Please design the deck that holds the base servo of a desktop arm, shaft up and on the turning axis, which is your datum.

The servo's case is 40.4 x 20 mm, with its middle 10 mm from the shaft. Its ears rest on the deck's top, with four 4.4 mm holes at 49.5 x 10 mm. It is lowered in from above. Its lead leaves the case end nearest the shaft, below the ears, by a grommet 4.4 mm wide that stands out 2 mm. On assembly the shaft is centred with a gauge, so leave it some play.

M3 hexagon standoffs, 5.5 mm across flats, meet the deck from above and below on a 50 mm radius, at 45° to the case and every 90° on. The arm's weight passes straight through them. The servo stalls at 2 N m. Stay within a 125 mm circle. Quantity: 1,000 a year.

Only the servo's torque loads this part. It reaches the ears as 2 / 0.0495 = 40 N, in the plane of the sheet, so 2 mm of 5052-H32 is ample. The weight goes from standoff to standoff and only squeezes the deck between them. A laser cuts it in one pass, and it is then tumbled and anodised.

The disc is 112 mm across, which leaves 4.3 mm of metal outside the standoff holes. The window is 41 x 20.6 mm, so the servo can shift 0.3 mm each way while it is centred. The 3.4 mm ear holes leave 2.5 mm of metal to the window.

At the shaft end, a notch 4.8 mm wide reaches 2.7 mm past the window. Its corners leave 1.7 mm of metal to the two ear holes there, the thinnest wall in the deck, which is still ample for 20 N a screw. Without it the grommet would catch as the servo is lowered in.

The part in build123d (millimetres):

```python
"""Servo deck."""

import math
from build123d import *

SHEET = 2  # 5052-H32
CLEAR_M3 = 3.4
RING_D = 112
RIM_R = 50
SERVO_L = 40.4
SERVO_W = 20
SERVO_MID = 10  # from the output to the middle of the case
EAR_PITCH = 49.5
EAR_ROW = 10
EAR_HOLES = [(-SERVO_MID + i * EAR_PITCH / 2, j * EAR_ROW / 2) for i in (-1, 1) for j in (-1, 1)]
WINDOW_PLAY, WINDOW_NOTCH = 0.3, (3, 4.8)


def around(radius, *angles):
    return [(radius * math.cos(math.radians(a)), radius * math.sin(math.radians(a))) for a in angles]


RIM_HOLES = around(RIM_R, 45, 135, 225, 315)


def holes(places, d):
    """Discs for round holes, as a sketch of their own that the caller subtracts or adds."""
    with BuildSketch(mode=Mode.PRIVATE) as pattern:
        with Locations(*places):
            Circle(d / 2)
    return pattern.sketch


def servo_window():
    with BuildSketch(mode=Mode.PRIVATE) as window:
        with Locations((-SERVO_MID, 0)):
            RectangleRounded(SERVO_L + 2 * WINDOW_PLAY, SERVO_W + 2 * WINDOW_PLAY, 1)
        with Locations(*EAR_HOLES):
            Circle(CLEAR_M3 / 2)
    return window.sketch


with BuildPart() as deck:
    with BuildSketch() as outline:
        Circle(RING_D / 2)
        add(holes(RIM_HOLES, CLEAR_M3), mode=Mode.SUBTRACT)
        add(servo_window(), mode=Mode.SUBTRACT)
        with Locations((SERVO_L / 2 - SERVO_MID, 0)):
            RectangleRounded(2 * WINDOW_NOTCH[0], WINDOW_NOTCH[1], 1, mode=Mode.SUBTRACT)  # lets the lead through
    extrude(outline.sketch, amount=SHEET)

result = deck.part
```
